A navigation scanner stands on a steel tube, 50 mm across with a 3 mm wall, on top of a truck's head beam. The tube needs a foot that can be unscrewed. All positions are from the tube's axis.

The beam's top is flat, 124 mm deep from front to back, with M6 threads at 86 mm across the truck by 72 mm along it. To the left, a cable grommet's rim comes within 58 mm. The tube's upper end is welded shut by the scanner's seat. The scanner's top is 257 mm above the beam, and somebody will grab it: allow 200 N sideways. It must not lean afterwards, or the truck loses its way. Damp air, 150 a year.

A flat plate welded to the tube is enough. It is 110 mm wide, so its edge stops 3 mm short of the grommet, and 96 mm deep, which puts every screw's middle 12 mm from the edges.

The grab gives 200 N × 0.257 m = 51 N m. Along the truck, the shorter way, two screws 72 mm from the other pair hold it with 360 N each. The screws stand at the corners, 56 mm from the axis and so 31 mm from the tube, and each bends the plate with 360 N × 31 mm = 11 N m. If a strip only as wide as the tube, 50 mm, takes that, at 6 mm thick it sees about 37 MPa, far below the 235 MPa at which S235 yields. It springs back and the scanner stays true.

Tube and upper seat make a closed pot, so a 20 mm hole in the middle lets hot gas out during welding and coating. S235 welds easily. The plate is laser-cut with its 6.6 mm holes, has 10 mm corners, and is powder-coated with the post.

The part in OpenSCAD (millimetres):

```openscad
// Post flange.

$fn = 96;

SIDES = [-1, 1];
CLEAR_6 = 6.6;
POST_PLATE = 6;
POST_FLANGE = [110, 96];
POST_SCREWS = [86, 72];
CORNER = 10;
VENT = 20;
eps = 0.01;

function grid(w, h, at = [0, 0]) =
    [for (i = SIDES, j = SIDES) [at[0] + i * w / 2, at[1] + j * h / 2]];

// Holes through the plate.
module holes(d, spots) {
    for (p = spots)
        translate([p[0], p[1], -eps])
            cylinder(d = d, h = POST_PLATE + 2 * eps);
}

difference() {
    linear_extrude(POST_PLATE)
        offset(r = CORNER)
            square([POST_FLANGE[0] - 2 * CORNER, POST_FLANGE[1] - 2 * CORNER], center = true);
    holes(CLEAR_6, grid(POST_SCREWS[0], POST_SCREWS[1]));
    holes(VENT, [[0, 0]]);  // vent
}
```
